Design the stationary jaw arm of a clamp for 10 to 35 mm laboratory glass, whose centre lies 52 to 55 mm ahead of a 3.1 mm rivet, the datum. A facing arm with ears 6.2 mm wide overall swings on that rivet. Behind, the arm must hold for good a 1/4-20 steel stud, 6.1 to 6.35 mm thick, whose axis runs fore and aft 8.5 mm from the rivet, opposite the facing arm, and which ends 0.6 mm ahead of it; a lock nut needs everything beyond 17.7 mm behind the rivet. A closing bolt crosses 17 mm ahead, inside a 7.2 mm spring. It has an 8.5 mm head and a 4.2 mm square neck that must not turn, and leans 7 degrees one way and 11 the other. Hard tightening means 440 N in the bolt and 140 N on the glass. Yearly need: 30,000, wiped with water or ethanol.

The glass load bends the arm by 140 x 36 = 5,000 N mm at the bolt. Flat 1.2 mm sheet would fold, so I press S355-class strip into a channel that runs out on the jaw as a rib. At the slotted section it sees about 145 MPa.

The jaw is a V with a 10 mm root radius and flanks of 20 and 35 degrees, so large glass rests on two lines. At the bolt the back swells by 0.9 mm. The leaning head then bears near the bolt's axis, and the spring has a pocket. The slot is 5.2 mm long for the lean and 4.5 mm wide to hold the square neck.

The ears stand 6.6 mm apart inside, which clears both the stud and the facing ears. The tail closes round the stud for 10 mm, ending 17.5 mm behind the rivet. Its 1.5 mm seam would shut only at a 5.9 mm bore, so it still grips a 6.1 mm stud. Tail and stud are welded, then zinc-plated together.

CAD program (build123d, mm):

```python
"""Fixed arm."""

from collections import namedtuple
from functools import cache
from itertools import pairwise
from math import cos, degrees, pi, radians, sin, tan
from build123d import *

THREAD = 6.35
SHEET = 1.2
PIVOT_Y = -8.5
JAW_R, JAW_H, JAW_X, JAW_Y = 10, 23, -53, 5  # the jaw's round root centres glass of up to 20
TIP_FLANK, HEEL_FLANK = 20, 35  # degrees: larger glass lies on these two straight flanks
JAW_TIP_X, JAW_HEEL_X, JAW_CORNER_R, HEEL_R, NECK_R = -62, -42.5, 2.5, 1.5, 3.5
FLOOR, FORM_BASE = 11.8, -6  # inside of the channel's back, and foot of the press tools
RIB_KNEE_X, RIB_CREST, RIB_END = -38.5, (-50, 18), (-60, 12.5)
KNEE_R, CREST_R, RIB_BLEND_R, EDGE_BLEND_R = 6, 15, 4, 10
EAR_R, EAR_ROOT, EAR_TIP, EAR_ROOT_R = 4.6, 5.5, 4.4, 1.5
EDGE_AT_EAR, EDGE_AT_POCKET, EDGE_AT_JAW = 5, 5.5, 8.7  # free edge of the channel's walls
CRIMP_X, TAIL_X, SEAM = 7.5, 17.5, 1.5  # the seam would shut at a bore of 5.9, so the tail grips the thinnest stud, 6.1
TAIL_WALL = 3  # between ears and crimp the walls reach this far past the stem's axis
BOLT_X = -17
RIVET_HOLE = 3.3
SLOT_L, SLOT_W = 5.2, 4.5  # the loose bolt leans in such a slot in each arm
SLOT_R = 0.6
Section = namedtuple("Section", "half corner rise")
TROUGH = Section(3.6, 3.3, 0)
OUTER_EARS = Section(3.3, 3, 0)
POCKET = Section(4.4, 1.1, 0.9)  # seats the spring; its back swells, so that the bolt's head and the nut bear near the bolt's axis
TROUGH_END, POCKET_X, POCKET_END, TOOL_END = -25, -17.5, -12, 24
POCKET_ROWS = ((TROUGH_END, TROUGH), (POCKET_X, POCKET), (POCKET_END, OUTER_EARS))
FIXED_ROWS = (*POCKET_ROWS, (TOOL_END, OUTER_EARS))


def rounded_outline(corners):
    """A face through corners (x, y, radius)."""
    with BuildSketch() as outline:
        Polygon(*[c[:2] for c in corners], align=None)
        for x, y, radius in corners:
            if radius:
                fillet(outline.vertices().sort_by_distance((x, y, 0))[0], radius)
    return outline.sketch


def section_at(rows, x):
    """The channel's section at x: each row blends into the next."""
    (x0, a), (x1, b) = next(pair for pair in pairwise(rows) if x <= pair[1][0])
    share = (1 - cos(pi * (x - x0) / (x1 - x0))) / 2
    return Section(*(p + (q - p) * share for p, q in zip(a, b)))


def channel_section(rows, x, skin):
    half, corner, rise = section_at(rows, x)
    with BuildSketch(Plane.YZ.offset(x)) as section:
        with Locations((FLOOR + rise + skin, 0)):
            RectangleRounded(2 * (FLOOR - FORM_BASE), 2 * (half + skin), corner + skin, align=(Align.MAX, Align.CENTER))
        split(bisect_by=Plane.YZ.offset(FORM_BASE))
    return section.sketch


def on_flank(angle, x, skin=0):
    """The point at x of the jaw's flank that slopes by this angle: -TIP_FLANK or HEEL_FLANK."""
    return Vector(x, JAW_Y + (JAW_R + skin) / cos(radians(angle)) - (x - JAW_X) * tan(radians(angle)))


def jaw_outline(skin):
    """A shallow V with a round root, its flanks run on past tip and heel."""
    apex = JAW_X + (JAW_R + skin) * sin(radians(HEEL_FLANK - TIP_FLANK) / 2) / cos(radians(HEEL_FLANK + TIP_FLANK) / 2)
    tip, root, heel = on_flank(-TIP_FLANK, JAW_TIP_X - JAW_R, skin), on_flank(HEEL_FLANK, apex, skin), on_flank(HEEL_FLANK, JAW_HEEL_X + JAW_R, skin)
    return rounded_outline([(tip.X, FORM_BASE, 0), (heel.X, FORM_BASE, 0), (heel.X, heel.Y, 0), (root.X, root.Y, JAW_R + skin), (tip.X, tip.Y, 0)])


@cache
def jaw_form(skin):
    """The jaw, and the channel that climbs onto it and runs out there as a rib."""
    with BuildPart() as form:
        with BuildSketch():
            add(rounded_outline([(TROUGH_END, FORM_BASE, 0), (TROUGH_END, FLOOR, 0), (RIB_KNEE_X, FLOOR, KNEE_R), (*RIB_CREST, CREST_R),
                                 (*RIB_END, 0), (RIB_END[0], FORM_BASE, 0)]))
            if skin:
                offset(amount=skin, kind=Kind.INTERSECTION)
        extrude(amount=TROUGH.half + skin, both=True)
        fillet([e for e in form.edges().filter_by(Plane.XY) if e.bounding_box().min.Y > 0], TROUGH.corner + skin)
        split(bisect_by=Plane.YZ.offset(TROUGH_END), keep=Keep.BOTTOM)
        split(bisect_by=Plane.ZX.offset(FORM_BASE))
        extrude(jaw_outline(skin), JAW_H, both=True)
        rims = [e for f in form.faces() if f.bounding_box().size.Z > JAW_H / 2 and f.bounding_box().min.Y > 0 for e in f.edges()]
        fillet([e for e in form.edges() if e in rims and max(abs(v.Z) for v in e.vertices()) < JAW_H / 2], RIB_BLEND_R - skin)  # the rib's foot
    return form.part


@cache
def arm_form(rows, skin):
    """The solid that an arm is pressed over (skin 0), or the same with the sheet on it (skin SHEET)."""
    with BuildPart() as form:
        add(jaw_form(skin))
        for (x0, a), (x1, b) in pairwise(rows):
            if a == b:
                extrude(channel_section(rows, x0, skin), x1 - x0, dir=(1, 0, 0))
            else:
                loft([channel_section(rows, x0 + (x1 - x0) * k / 8, skin) for k in range(9)])
    return form.part


def pressed_arm(rows, tail, slot_r):
    """The pressing, trimmed and pierced from the side and from the back. tail: the side view's corners behind the rivet."""
    outward = Vector(0, 1).rotate(Axis.Z, TIP_FLANK)
    tip_in, tip_edge, tip_out = (on_flank(-TIP_FLANK, JAW_TIP_X) + outward * d for d in (-SHEET, 1.5 * SHEET, JAW_R))
    wide, end = POCKET.half + SHEET + 0.1, tail[-1][0]
    side_view = [(tip_out.X, tip_out.Y, 0), (tip_in.X, tip_in.Y, 0), (JAW_HEEL_X, EDGE_AT_JAW, 0), (TROUGH_END, EDGE_AT_POCKET, EDGE_BLEND_R),
                 (-EAR_ROOT, EDGE_AT_EAR, EAR_ROOT_R), (-EAR_TIP, -EAR_R, EAR_R), *tail, (end, tip_out.Y, 0)]
    back_view = [(tip_edge.X, JAW_H / 2, JAW_CORNER_R), (JAW_HEEL_X, JAW_H / 2, HEEL_R), (JAW_HEEL_X, wide, NECK_R), (end + 1, wide, 0)]
    with BuildPart() as arm:
        add(arm_form(rows, SHEET))
        add(arm_form(rows, 0), mode=Mode.SUBTRACT)
        with BuildSketch():
            add(rounded_outline(side_view))
            Circle(RIVET_HOLE / 2, mode=Mode.SUBTRACT)
        extrude(amount=JAW_H, both=True, mode=Mode.INTERSECT)
        with BuildSketch(Plane.XZ):
            add(rounded_outline([(x, -z, r) for x, z, r in back_view] + back_view[::-1]))
            with Locations((BOLT_X, 0)):
                RectangleRounded(SLOT_L, SLOT_W, slot_r, mode=Mode.SUBTRACT)
        extrude(amount=JAW_H, both=True, mode=Mode.INTERSECT)
    return arm.part


def fixed_pressing(tail):
    return pressed_arm(FIXED_ROWS, [(EAR_TIP, -EAR_R, EAR_R), (EAR_ROOT, -PIVOT_Y - TAIL_WALL, 0), *tail], SLOT_R)


middle = (THREAD + SHEET) / 2
with BuildPart() as arm:
    add(fixed_pressing([(EAR_ROOT, -PIVOT_Y, 0), (CRIMP_X, -PIVOT_Y, 0)]))
    with BuildSketch(Plane.YZ.offset(EAR_ROOT)):  # the walls curl in toward the crimp
        with Locations((-PIVOT_Y, OUTER_EARS.half)):
            Rectangle(TAIL_WALL, SHEET, align=(Align.MAX, Align.MIN))
    with BuildSketch(Plane.YZ.offset(CRIMP_X)):
        with BuildLine():
            CenterArc((-PIVOT_Y, 0), middle, 90, degrees(TAIL_WALL / middle))
        trace(line_width=SHEET)
    mirror(loft(), about=Plane.XY)
    with BuildSketch(Plane.YZ.offset(CRIMP_X)):  # the tail, closed round the stem
        with Locations((-PIVOT_Y, 0)):
            Circle(THREAD / 2 + SHEET)
            Circle(THREAD / 2, mode=Mode.SUBTRACT)
            Rectangle(THREAD, SEAM, align=(Align.MAX, Align.CENTER), mode=Mode.SUBTRACT)
    extrude(amount=TAIL_X - CRIMP_X)

result = arm.part
```
